This is the push button of an outdoor battery box. It closes a hole in the lid against splashes and passes a finger's press to a switch inside.

Datum: hole axis at the panel's outer face, z up, mm. The hole is 9 in diameter through a 1.6 panel. The switch stem is 3.5 in diameter, with its top at z -5.0 when the lid is pressed hard down. With the lid latched, the panel stands another 0.44 further off. The switch needs 1.6 N and moves 0.25.

Squeezing the lid must not work the switch. The cap is pushed in from outside by hand, without glue, and returns by itself. Above the panel there is 3 of room, which is what is left to the table when the lid lies flat open. Quantity: 200,000 a year.

One piece has to seal, flex and return, so it is compression moulded in silicone.

The skirt is 9.6 mm across in the 9 mm hole, and its groove is 1.3 mm long for a 1.6 mm panel. It is therefore squeezed by 0.3 mm a side in the hole and by 0.3 mm across the panel, which seals and holds it. Below the panel a 10.8 mm bead keeps it in. The bead tapers to 8.8 mm, so it starts into the hole by hand, and it is soft enough to strip from the mould.

Outside, a dome 12.5 mm wide and 2.6 mm high covers the hole's edge. Its skin is about 1 mm thick and flexes round a solid 3.6 mm plunger.

The plunger ends at z -4.95. That leaves 0.05 mm over the stem with the lid hard down, so a squeeze does not work the switch, and 0.49 mm with the lid latched.

The model, in OpenSCAD:

```openscad
// Button cap.

$fn = 96;

case_h = 25;
wall = 1.6;
cap_d = 12.5;
cap_h = 2.6;
cap_flat_d = 4;
cap_rim_h = 0.6;
cap_dome_r = 11;
cap_hole_d = 9;
cap_bead_d = 10.8;
cap_bead_h = 1.4;
cap_t = 1;
plunger_d = 3.6;
plunger_gap = 0.05; // over the stem, with the lid hard down on the rim; the gasket lifts the latched lid and opens the gap
cap_grip = 0.3; // the skirt is squeezed by this much in the hole and across the wall
board_z = 10.5;
board_t = 1;
board_top = board_z + board_t;
switch_h = 8.5;

r = cap_d / 2;
neck = cap_hole_d / 2 + cap_grip;
bead = cap_bead_d / 2;
post = plunger_d / 2;
hollow = neck - cap_t;
low = -wall - cap_bead_h;
tip = board_top + switch_h + plunger_gap - case_h;

// points of a clockwise arc of radius rad from a to b
function arc(a, b, rad, n = 24) =
    let (
        d = b - a,
        half = asin(norm(d) / 2 / rad),
        mid = atan2(d[1], d[0]) + 90,
        start = mid + half,
        centre = a - rad * [cos(start), sin(start)]
    )
    [for (i = [0:n])
        let (t = start - 2 * half * i / n)
        centre + rad * [cos(t), sin(t)]];

module cap() {
    rotate_extrude()
        polygon(concat(
            arc([cap_flat_d / 2, cap_h], [r, cap_rim_h], cap_dome_r),
            // grooved skirt, membrane and plunger
            [
                [r, 0],
                [neck, 0],
                [neck, cap_grip - wall],
                [bead, cap_grip - wall],
                [bead, -wall - cap_grip],
                [cap_hole_d / 2 - 0.1, low],
                [hollow, low],
                [hollow, cap_h - cap_t - 0.4],
                [post, cap_h - cap_t],
                [post, tip],
                [0, tip],
                [0, cap_h]
            ]
        ));
}

cap();
```
